Please draw the rod of a pulling oil cylinder on a robot arm; 300 a year.

Zero is the floor of the piston's socket. The socket is Ø40 and 15 mm deep, with an M24 x 2 thread behind it, 40 mm long. An O-ring 35 x 3 on the rod must seal inside the socket. At 398 mm the rod meets the face of a cast eye, threaded M24 x 2 and 43 mm deep. In between it slides through a bush of Ø40, a polyurethane seal and a wiper. The last 75 mm before the eye never enter the wiper.

The pull is 36 kN with the arm level and 62 kN at the highest possible pressure. The stroke is 197 mm. The exposed part meets cardboard dust. A fitter must be able to hold the rod while he screws the eye on.

The rod only pulls, so buckling does not matter; the necks beside the threads do. They are Ø20.8: 62 kN / 340 mm² = 183 MPa. Heat-treated 42CrMo4 takes that, with the load changing at every stroke. But in sharp corners such a load starts cracks, so the corners of the necks have a radius of 1 mm, which the usual countersink of the threads in piston and eye clears.

The sliding part is ground to 39.96 mm and hard-chromed, for the sake of seal and wiper in the dust. Both ends have the same M24 x 2 thread, 35 mm long beyond a neck of 5 mm, and a tapered shoulder that leads the rod through the seal.

The O-ring groove lies 6 to 10 mm from the piston's shoulder, well inside the socket.

Two spanner flats, 36 mm across, sit 8 to 26 mm from the eye. That is within the part that never reaches the wiper at work. But the rod is pushed in from the piston's side, eye end first, so the flats pass seal and wiper once, and square steps 2 mm deep could cut both. So each flat runs out at both ends in a ramp of 20 degrees, about as steep as the tapered shoulder. The lips climb the one farther from the eye, which is 5.4 mm long and ends 31.4 mm from the eye; the other runs into the shoulder. The edges that remain are blunt, but the program doesn't round them: they must be rounded and polished before the rod goes in.

CAD program (FreeCAD, mm):

```python
"""Piston rod."""

import FreeCAD as App
import Part
from FreeCAD import Vector
from math import radians, sin, tan

PIN_D = 40


def outline(*corners):
    """A polygon of corners (r, z); a corner (r, z, radius) is rounded."""
    points, spans = [Vector(c[0], 0, c[1]) for c in corners], []
    for k, corner in enumerate(corners):
        p = points[k]
        if len(corner) < 3:
            spans.append([p])
            continue
        a, b = (points[k - 1] - p).normalize(), (points[(k + 1) % len(points)] - p).normalize()
        half, r = a.getAngle(b) / 2, corner[2]
        spans.append([p + a * (r / tan(half)), p + (a + b).normalize() * (r / sin(half) - r), p + b * (r / tan(half))])
    edges = []
    for span, following in zip(spans, spans[1:] + spans[:1]):
        if len(span) == 3:
            edges.append(Part.Arc(*span).toShape())
        edges.append(Part.LineSegment(span[-1], following[0]).toShape())
    return Part.Face(Part.Wire(edges))


SLIP = 0.04
ROD_THREAD, ROD_THREAD_L = 24, 40  # M24 x 2 at both ends of the piston rod


def lathed(outside):
    """Revolves the section inside a contour (r, z), listed from the bottom up."""
    section = outline(*outside, (0, outside[-1][1]), (0, outside[0][1]))
    return section.revolve(Vector(0, 0, 0), Vector(0, 0, 1), 360)


def grooved(d, root, z, width):
    """The corners of a square groove in the diameter d."""
    return [(d / 2, z), (root / 2, z), (root / 2, z + width), (d / 2, z + width)]


PISTON_ROD_L = 398
ROD_RING_Z = 6
RING_GROOVE = 4
NECK_R = 1  # in the corners of the necks, where the changing load would start cracks
ROD_END = [(10.4, -ROD_THREAD_L), (ROD_THREAD / 2, 1.6 - ROD_THREAD_L), (ROD_THREAD / 2, -5), (10.4, -5, NECK_R),
           (10.4, 0, NECK_R), (PIN_D / 2 - 1.5, 0), ((PIN_D - SLIP) / 2, 4)]
PISTON_ROD = (ROD_END + grooved(PIN_D - SLIP, 35.4, ROD_RING_Z, RING_GROOVE)
              + [(r, PISTON_ROD_L - z, *corner) for r, z, *corner in ROD_END[::-1]])

# Seal and wiper pass the flats once, when the rod is pushed in, so each flat runs out in a ramp at both ends. Its edges aren't rounded here, and must be rounded and polished on the rod.
RAMP = 20  # degrees


def spanner_flat(way):
    """The solid taken off for a spanner flat and its two ramps, on the +y (1) or -y (-1) side."""
    depth, clear = 2, 1
    low, high = PISTON_ROD_L - 26, PISTON_ROD_L - 8  # the feet of the ramps
    floor, top = PIN_D / 2 - depth, PIN_D / 2 + clear
    run = (top - floor) / tan(radians(RAMP))
    corners = [(floor, low), (floor, high), (top, high + run), (top, low - run)]
    points = [Vector(-PIN_D / 2, way * y, z) for y, z in corners]
    return Part.Face(Part.makePolygon(points + points[:1])).extrude(Vector(PIN_D, 0, 0))


rod = lathed(PISTON_ROD)
for way in (1, -1):
    rod = rod.cut(spanner_flat(way))

result = rod
Part.show(result)
```
